- In a 20 A power connector, each 5 mm plug pin is gripped by a slit brass sleeve. Warm brass slowly loses its spring; this part keeps the fingers pressed on the pin.
- Datum: the sleeve's mouth and axis. Four fingers, 7 mm across outside, are parted by 0.6 mm slits. They grip the pin from 0.4 to 6.5 mm behind the mouth.
- A groove round the fingers, 6.7 mm across, runs from 1.9 to 6.1 mm behind the mouth. The mouth's outer edge is bevelled down to 6.6 mm.
- The pin moves each finger out by 0.1 mm.
- Room: a plastic tube with a 7.9 mm bore surrounds the sleeve.
- Withdrawing the plug may take 30 to 120 N over four contacts, so about 8 to 30 N for each, the brass's own grip included.
- Damp air and wet pins reach it.
- 75,000 a year, three in each connector.

A split band in the groove backs all four fingers where they grip the pin. It is 4 mm wide, with 0.1 mm of play at each side, so it cannot creep along the sleeve.

A closed steel ring would hold the fingers at 6.7 mm and keep the pin out. The band therefore wraps 300° of the groove and ends in short straight tips. The opening is narrower than a finger, so each is backed.

Hard 301 stainless, 0.3 mm thick, stays springy where brass relaxes and does not rust. The pin opens the band's mean radius from 3.5 to 3.6 mm, which adds 190,000 x 0.15 x (1/3.5 - 1/3.6) = about 230 MPa, far below yield. With the pin in it is 7.5 mm across, free of the 7.9 mm tube.

Curled to the groove's own 6.7 mm, the band would only just touch the groove until the pin enters, and would press too weakly. Its bending moment would then be 230 x 4 x 0.3²/6 = about 14 N mm, which at a radius of 3.5 mm is about 4 N on each finger. At a friction of 0.2 the four fingers would give some 3 N of withdrawal force, where 8 N is needed and the brass's own share fades. So the band is curled tighter, to a free bore of 6.4 mm, where the same strip wraps 300 x 3.5/3.35 = about 313°. With the pin in, its stress is then 190,000 x 0.15 x (1/3.35 - 1/3.6) = about 590 MPa, still below yield. That is 590 x 4 x 0.3²/6/3.6 = about 10 N on each finger, and the band alone gives 4 x 0.2 x 10 = about 8 N.

At 75,000 a year it is stamped and curled, and it snaps on over the bevelled mouth, spread by a cone, as its free bore is less than the mouth's 6.6 mm. Passing over the fingers' 7 mm, it is stressed to 190,000 x 0.15 x (1/3.35 - 1/3.65) = about 700 MPa; full-hard 301 yields at about 965 MPa. Its share of the withdrawal force is to be tested.

CAD program (FreeCAD, mm):

```python
"""Line spring in its free state; the groove holds it open to 6.7 mm.

z = 0 is its edge 6 mm behind the sleeve's mouth; +Z points to the mouth.
"""

import FreeCAD as App
import Part
from FreeCAD import Vector

LINE_PIN = 5
FINGER_T = 1
CLIP_W = 4
CLIP_T = 0.3
CLIP_ARC = 300  # in the groove
CLIP_LEG = 0.4
CLIP_GROOVE = 0.15
CLIP_BORE = 6.4  # free, for preload on the fingers
pin = LINE_PIN

groove_r = pin / 2 + FINGER_T - CLIP_GROOVE
inner_r = CLIP_BORE / 2
# the same length of strip wraps further round when free
free_arc = CLIP_ARC * (groove_r + CLIP_T / 2) / (inner_r + CLIP_T / 2)
axis = Vector(0, 0, 1)

band = Part.makeCylinder(inner_r + CLIP_T, CLIP_W, Vector(0, 0, 0), axis, free_arc)
band = band.cut(Part.makeCylinder(inner_r, CLIP_W))

# straight legs, tangent to the band at both ends
start_leg = Part.makeBox(CLIP_T, CLIP_LEG, CLIP_W, Vector(inner_r, -CLIP_LEG, 0))
end_leg = Part.makeBox(CLIP_T, CLIP_LEG, CLIP_W, Vector(inner_r, 0, 0))
end_leg = end_leg.rotated(Vector(0, 0, 0), axis, free_arc)

result = band.multiFuse([start_leg, end_leg]).removeSplitter()
Part.show(result)
```
